- Sliding sleeve in a hand riveter: it closes two jaws on a rivet's mandrel and pulls. Working load 4.5 kN, 6.5 kN at worst; 50,000 rivets.
- Datum: its axis, and z = 0 at its front end.
- Guide: a 14 mm greased bore in aluminium. From z = 33 to the back, the room is 16.5 mm across.
- Fork of the lever: two hardened cheeks, 11 mm apart inside and 16 outside, with a 0.4 mm bevel on the inner edges. Their crowns, radius 14 mm, pull at z = 41.8; their heels push back at z = 24.3. The crowns wander up to 2.8 mm off the axis, with the lever's neck close beside them.
- Jaws: 13 mm long, backs sloping 12° to the axis. Shut, they are 4.3 mm across at the tips, which stand 2.2 mm out of the front, and 6.9 mm at the back.
- Behind them, overlapping by 1.8 mm: a pusher 8.8 mm across and 12 long, then a spring needing 24.5 mm.
- Back end: closed by an M10 × 1 screw, 7.5 mm deep.
- Yearly need: 100,000.

Jaws, pusher, spring and screw add up to a length of 53 mm. Turned from 16 mm bar, half the metal would become chips, so the case is cold formed from C45 over a mandrel that leaves the cone finished. It is then tapped, notched, hardened and blackened.

The front runs at 13.75 mm in the 14 mm bore, unground. The cone opens from 5.5 to 9 mm at 12° per side.

Behind the notches the case grows to 16 mm, so that the shoulders take the full thickness of the fork. At 13.75 mm the line of contact would halve and the pressure rise to about 2,460 MPa, past first yield.

The notches' flats are 10.7 mm apart and leave 0.85 mm over the bore. Plain tension there is only 4,500 / 67 mm² = 67 MPa. The notch root is the weak place: I give it a 0.5 mm radius and estimate up to 820 MPa, to be tested. Beyond 3.5 mm from the axis the shoulders slope away at 30°, to clear the lever's neck.

The model, in CadQuery:

```python
"""Jaw case."""

from math import radians, tan
import cadquery as cq

GUIDE_FLOOR = -36.5
FORK_AT, FORK_R, HEEL_AT, HEEL_R = (0, -2.5), 14, (0.5, 0), 6  # the fork's crown lifts the jaw case, its heel pushes it back; both run in grease
CASE_D, CASE_HEAD_D, CASE_LENGTH, CASE_BORE, CASE_MOUTH_D, CASE_FLATS = 13.75, 16, 53, 9, 5.5, 10.7
CASE_TAP_DEPTH, CASE_RELIEF, FORK_PLAY, STROKE_OPEN = 9.5, (10.3, 2), 0.15, 6.2
NOTCH_ROOT, SHOULDER_HALF, SHOULDER_SLOPE = 0.5, 3.5, 30  # beside the crown's track, the shoulder slopes away from the lever's neck
CONE = 12
JAW_TIP = 2.15
JAW_OUT = 2.2
SCREW_THREAD = 10
CASE_FRONT = GUIDE_FLOOR + STROKE_OPEN
NOTCH = [HEEL_AT[1] - HEEL_R - FORK_PLAY - CASE_FRONT, FORK_AT[1] + FORK_R + FORK_PLAY - CASE_FRONT]
CONE_FROM, CONE_TO = ((d / 2 - JAW_TIP) / tan(radians(CONE)) - JAW_OUT for d in (CASE_MOUTH_D, CASE_BORE))


def mirrored(corners):
    """The corners of one side, and those of the other."""
    return corners + [(x, -y) for x, y in reversed(corners)]


def case_profile():
    """Outside of the jaw case, its front at z = 0."""
    return [(0, 0), (CASE_D / 2 - 1, 0), (CASE_D / 2, 1), (CASE_D / 2, NOTCH[1] - 1.5), (CASE_HEAD_D / 2, NOTCH[1] - 0.5),
            (CASE_HEAD_D / 2, CASE_LENGTH - 0.5), (CASE_HEAD_D / 2 - 0.5, CASE_LENGTH)]


def notch_corners():
    """A notch for the fork, seen from the side: x along the case, y across it."""
    rise = (CASE_HEAD_D - SHOULDER_HALF) * tan(radians(SHOULDER_SLOPE))
    return mirrored([(NOTCH[0], CASE_HEAD_D), (NOTCH[1] + rise, CASE_HEAD_D), (NOTCH[1], SHOULDER_HALF)])


case = (
    cq.Workplane("XZ")
    .polyline([(CASE_MOUTH_D / 2, 0), *case_profile()[1:], (CASE_BORE / 2, CASE_LENGTH), (CASE_BORE / 2, CONE_TO), (CASE_MOUTH_D / 2, CONE_FROM)])
    .close()
    .revolve(360, (0, 0, 0), (0, 1, 0))
    # thread for the case screw, and room for its neck
    .faces(">Z").workplane(origin=(0, 0, CASE_LENGTH))
    .cboreHole(SCREW_THREAD, CASE_RELIEF[0], CASE_RELIEF[1], CASE_TAP_DEPTH)
)

notch = (
    cq.Workplane("ZX").workplane(offset=CASE_FLATS / 2)
    .polyline(notch_corners()).close()
    .extrude(CASE_D)
    .faces("<Y").edges().fillet(NOTCH_ROOT)
)

result = case.cut(notch).cut(notch.mirror("XZ"))
```
